Each open end of a battery module's steel sleeve, 353.18 x 238.18 mm inside with 2.5 mm corners, needs a part that stiffens it and gives the removable end cover a flat seat for its foam seal, to IP65. From the centre of the sleeve, a battery block 301.2 mm wide slides through on rails whose tops lie 105.1 mm below centre; the cover's M4 screws sit at ±160, ±76 mm in nuts with 14 mm flanges and pull 84 N each when gas inside reaches 4 kPa; and the cover's rim, 3.5 mm wide, presses on the foam all round, 0.5 mm in from the sleeve. The rails bring up to 170 N of the block's weight to each end, a full stack adds 2.1 kN shared with the sleeve's walls, and 60,000 parts a year are oven coated with the case.

Flanges folded in from the sleeve would leave a joint at every corner, right under the seal. A flat ring blanked in one piece has none. It is 1.21 mm DC01 steel, welded in and coated with the sleeve, and its outline with 2.5 mm corners fills the sleeve's inside.

The opening is 304 x 212 mm. That leaves 1.4 mm on each side of the battery block, and puts the lower edge 0.9 mm below the rails' tops, so the block slides in without catching.

The sides are 24.6 mm wide, because the screws' nuts sit there: their 14 mm flanges end 1 mm from the opening. Top and bottom hold no screws, and 13.1 mm is enough for a 3.5 mm rim.

If one frame took half the stack's load without help from the walls, its sides would see 1050 / (2 x 20.1 x 1.21) = 22 MPa at the 4.5 mm screw holes.

The model, in build123d:

```python
"""End frame."""

from build123d import *

def corners(length, width):
    return [(i * length / 2, j * width / 2) for j in (-1, 1) for i in (-1, 1)]


CLEAR = {3: 3.2, 4: 4.5, 5: 5.5, 6: 6.6}
DEPTH = 355
HEIGHT = 240
SHEET, BEND_R = 0.91, 2.5
COVER_SCREWS = corners(320, 152)
FRAME_T = 1.21
OPENING = (304, 212, 3)
INSIDE = (DEPTH - 2 * SHEET, HEIGHT - 2 * SHEET)
size = INSIDE
radius = BEND_R
thickness = FRAME_T
holes = COVER_SCREWS
d = CLEAR[4]
window = OPENING

with BuildPart() as piece:
    with BuildSketch():
        RectangleRounded(*size, radius)
        if holes:
            with Locations(*holes):
                Circle(d / 2, mode=Mode.SUBTRACT)
        if window:
            RectangleRounded(*window, mode=Mode.SUBTRACT)
    extrude(amount=thickness)

result = piece.part
```
